In a cast, line runs off a reel's spool over its front edge, thousands of metres in a day. This ring is that edge.
- Seat on the aluminium spool: a knurled cylinder of 43.09 mm, 5 mm long, starting level with the front wall of the line's space.
- The ring's rear face continues that wall; line lies against it up to a diameter of 46.4 mm.
- The edge should stand at least 1 mm above the line, so that loops do not fall off, and must stay under 51 mm, where the bail passes.
- No corner may catch or chafe nylon.
- It must not turn or creep forward.
- Gold colour, for looks; wet line and grit.
- 50,000 a year.

The ring must be smooth, round and hard on its surface, and gold. Aluminium 6061-T6, turned from tube and anodised gold, gives all of that and swells with heat as the spool does.

The largest diameter is 49.5 mm, 1.5 mm above the line all round. From the rear face, which is 1.8 mm high, a cone leads outward to the edge. The edge has a radius of 0.8 mm and the front shoulder one of 2 mm. Tumbling blunts the corner between rear face and cone, which could otherwise chafe the line.

The bore is 43 mm, 0.09 mm smaller than the seat. Pressed on, the ring is stretched by at most 0.09 / 43 × 70,000 = 147 MPa, about half its yield, and holds without screw or glue. It is 4.6 mm long and ends before the seat does.

The part in CadQuery (millimetres):

```python
"""Lip ring. Z is its axis and points forward; the rear face, level with the front wall of the line's space, is at z = 51."""

import cadquery as cq

LIP_Z = (51, 55.6)
LIP_SEAT = 21.5
LIP_RING = [(23.3, LIP_Z[0]), (24.8, LIP_Z[0] + 1.7, 0.8), (24.4, LIP_Z[1] - 1, 2), (22.4, LIP_Z[1])]

corners = [(LIP_SEAT, LIP_Z[0]), *[c[:2] for c in LIP_RING], (LIP_SEAT, LIP_Z[1])]

profile = cq.Sketch().polygon([*corners, corners[0]])
for x, z, radius in LIP_RING[1:3]:
    profile = profile.reset().vertices(cq.NearestToPointSelector((x, z, 0))).fillet(radius)
profile = profile.reset()

result = cq.Workplane("XZ").placeSketch(profile).revolve(360, (0, 0, 0), (0, 1, 0))
```
